On our ring bender a 2 mm sheet cover wraps the edge of a 20 mm thick steel plate and is held there by ten M6 screws. Between sheet and plate there is a gap of 1.5 mm, and tightening a screw across it would dent the cover. Please design the packing for these screws. Ten per machine make 1,500 a year.

It has to go in from behind, with the cover already in place and the screw started by a few turns. The screws sit in the middle of the plate's edge, 10 mm from its rear face. The cover reaches 2 mm past that face, and the next cover starts right there, so nothing may stick out further. Along the edge, 12 mm are flat on each side of a screw.

The gap varies with the welded frame, so the fitter should be able to choose between thicknesses. The workshop is dusty.

Since the screw is already in its thread, a closed washer cannot get there. The packing is a small fork, 19.5 x 18 mm, whose 6.6 mm slot is open at the front and slides over the M6 screw.

It reaches 8 mm past the screw, so both prongs, 5.7 mm wide each, support the cover beside it. Behind the screw it is 11.5 mm long. That brings its tail 1.5 mm out of the gap, enough to push or pull it by, and still 0.5 mm inside the cover's edge.

I laser cut it from 1.5 mm galvanised DX51D. The zinc protects it without paint, which would add to the thickness. The same outline can be cut from 1 and 2 mm sheet for frames that come out wide or narrow. Tumbling takes off the burrs, which would otherwise hold the sheet away and scratch its paint.

CAD program (OpenSCAD, mm):

```openscad
// Cover shim. Packs a screw of the cover on the back plate

$fn = 96;

CLEAR_M6 = 6.6;
COVER_END = 222;
COVER_PLAY = 1.5;
COVER_SHIM_W = 18;
COVER_SHIM_NOSE = 8;
BACK_Y = 200;
BACK_T = 20;
BACK_MID = BACK_Y + BACK_T / 2;
screw_y = BACK_MID;
corner_r = 2;
eps = 0.01;

module outline() {
    offset(r = corner_r)
        offset(delta = -corner_r)
            translate([-COVER_SHIM_NOSE, -COVER_SHIM_W / 2])
                square([COVER_END - 0.5 - screw_y + COVER_SHIM_NOSE, COVER_SHIM_W]);
}

// Screw slot, open at the nose
module slot() {
    circle(d = CLEAR_M6);
    translate([-COVER_SHIM_NOSE - eps, -CLEAR_M6 / 2])
        square([COVER_SHIM_NOSE + eps, CLEAR_M6]);
}

linear_extrude(height = COVER_PLAY)
    difference() {
        outline();
        slot();
    }
```
